In a robot's track tensioner, a compression spring pushes on a steel crank that swings through 28 degrees. The part wanted sits between them, passes on the force and keeps the spring straight. The datum is the crank's pin hole, 3.1 mm across, in an end that is 5 mm thick and rounded to 3.5 mm radius. The spring is 14 mm outside, of 2.1 mm wire, 49.3 mm long when free, with a rate of 10.4 N/mm. Its far end rests on a seat 45.5 mm behind the pin, and at rest it must push with 102 N; the most it reaches is 156 N. All this lies between plates 15 mm apart, in silt and water. We need 300 a year.

The force fixes the main length. 102 N needs 102 / 10.4 = 9.8 mm of squeeze, so the spring is 39.5 mm long at rest, and its seat must lie 45.5 − 39.5 = 6 mm behind the pin.

That seat is a 13 mm collar, 2 mm thick. Behind it a 9 mm stem runs 27 mm into the spring's 9.8 mm bore, and stops 12.5 mm short of the far seat, which leaves room to close up.

Ahead of the collar the body is 11 mm in diameter with a 5.5 mm slot, so it straddles the 5 mm crank. The slot's floor is 4 mm from the pin and clears the crank's round end by 0.5 mm as it swings. A 3 × 10 mm pin is pressed through both cheeks; at 156 N it bears on them with 156 / (2 · 2.25 · 3) = 12 MPa.

Such low stress allows aluminium, turned from 13 mm bar, slotted, reamed and anodised against the wet.

The model, in CadQuery:

```python
"""Spring guide. About its pin, which lies along x, with z forward: the fork straddles the crank, and the stem, behind the pin at negative z, keeps the spring straight."""

import cadquery as cq

SEAT_PRESS = 0.01
ARM_T = 5
CRANK_PIN = (3, 10)
FORK_D, FORK_SLOT, FORK_END, GUIDE_SEAT, GUIDE_COLLAR, GUIDE_STEM = 11, ARM_T + 0.5, 4.5, 6, (13, 2), (9, 27)  # the spring's guide, from its pin


def guide_blank():
    (collar, thick), (stem, long) = GUIDE_COLLAR, GUIDE_STEM
    floor, tip = thick - GUIDE_SEAT, -GUIDE_SEAT - long
    return (
        cq.Workplane("XY", origin=(0, 0, tip))
        .circle(stem / 2).extrude(long)
        .faces(">Z").workplane().circle(collar / 2).extrude(thick)
        .faces(">Z").workplane().circle(FORK_D / 2).extrude(FORK_END - floor)
        .faces("<Z or >Z").edges().chamfer(1)
    )


collar, floor = GUIDE_COLLAR[0], GUIDE_COLLAR[1] - GUIDE_SEAT
blank = guide_blank()
slot = cq.Workplane("XY", origin=(0, 0, floor)).box(FORK_SLOT, collar, FORK_END - floor, centered=(True, True, False))
bore = cq.Workplane("YZ").circle(CRANK_PIN[0] / 2 - SEAT_PRESS).extrude(FORK_D / 2, both=True)
guide = blank.cut(slot).cut(bore)

result = guide
```
